Two upright brackets, one at each side, hang a scrubbing deck on its parallel lifting links. 800 a year.

Take y to the rear from the deck's centre, z up from the top of the deck plate, which is 8 mm stainless steel. The links' pivots are at y = -102, z = 36 and 96. They are shoulder screws, 10 in diameter, with M8 threads 13 long, put in from outside. The links run 1.5 off the bracket's outer face.

The machine's fork stands in the same plane behind. At the deck's lowest point it comes forward to y = -83. The deck plate is free for you from y = -170 to its rear edge at y = -88.

Each bracket lifts 215 N. Pushing against a wall puts about 0.8 kN fore and aft on the lower pivot. Scraping along one puts 205 N sideways, at worst on the upper pivot. The place is wet with detergent.

Sideways load decides here, since in its own plane a plate is far stronger than needed. 205 N at 96 mm height gives 19.7 N m at the foot. A foot 75 mm long and 8 mm thick has a section modulus of 800 mm³: 25 MPa.

The 8 mm also gives each M8 thread its own diameter of depth. The screw's last 5 mm stand out inside for a thin lock nut.

The material is stainless 304, like the deck plate it is welded to, so the joint needs no paint. The bracket is laser-cut flat, tapped and welded upright.

Its foot runs from y = -165 to -90. From there it narrows to 30 mm at the top, where 14 mm of plate remain above and behind the upper pivot's centre. The rear edge, at y = -88, passes the fork with about 5 mm when the deck is lowest. Both sides use the same piece.

CAD program (CadQuery, mm):

```python
"""Deck bracket, drawn flat: x is the brief's y, y is the brief's z plus 84 (it counts from the tips of the bristles), and z is the thickness."""

import cadquery as cq

PLATE_T = 8
DECK_LIFT, DECK_LINK, CRANK_AT, LINK_RISE = 88, 220, (100, 268), 60
DECK_PIVOT = (CRANK_AT[0], CRANK_AT[1] - LINK_RISE)
DECK_Y = -18
DECK_EYES = [(CRANK_AT[0] - DECK_LINK, z) for z in (DECK_PIVOT[1], CRANK_AT[1])]
DECK_Z = 76
DECK_T = 8
DECK_TOP = DECK_Z + DECK_T

eyes = [(y - DECK_Y, z - DECK_LIFT) for y, z in DECK_EYES]
bracket = (
    cq.Workplane("XY")
    .polyline([(-165, DECK_TOP), (-90, DECK_TOP), (-88, eyes[1][1] + 14), (-118, eyes[1][1] + 14)])
    .close()
    .extrude(PLATE_T)
    .edges("|Z and >Y")
    .fillet(10)
    .faces(">Z")
    .workplane(origin=(0, 0, 0))
    .pushPoints(eyes)
    .hole(8)
)

result = bracket
```
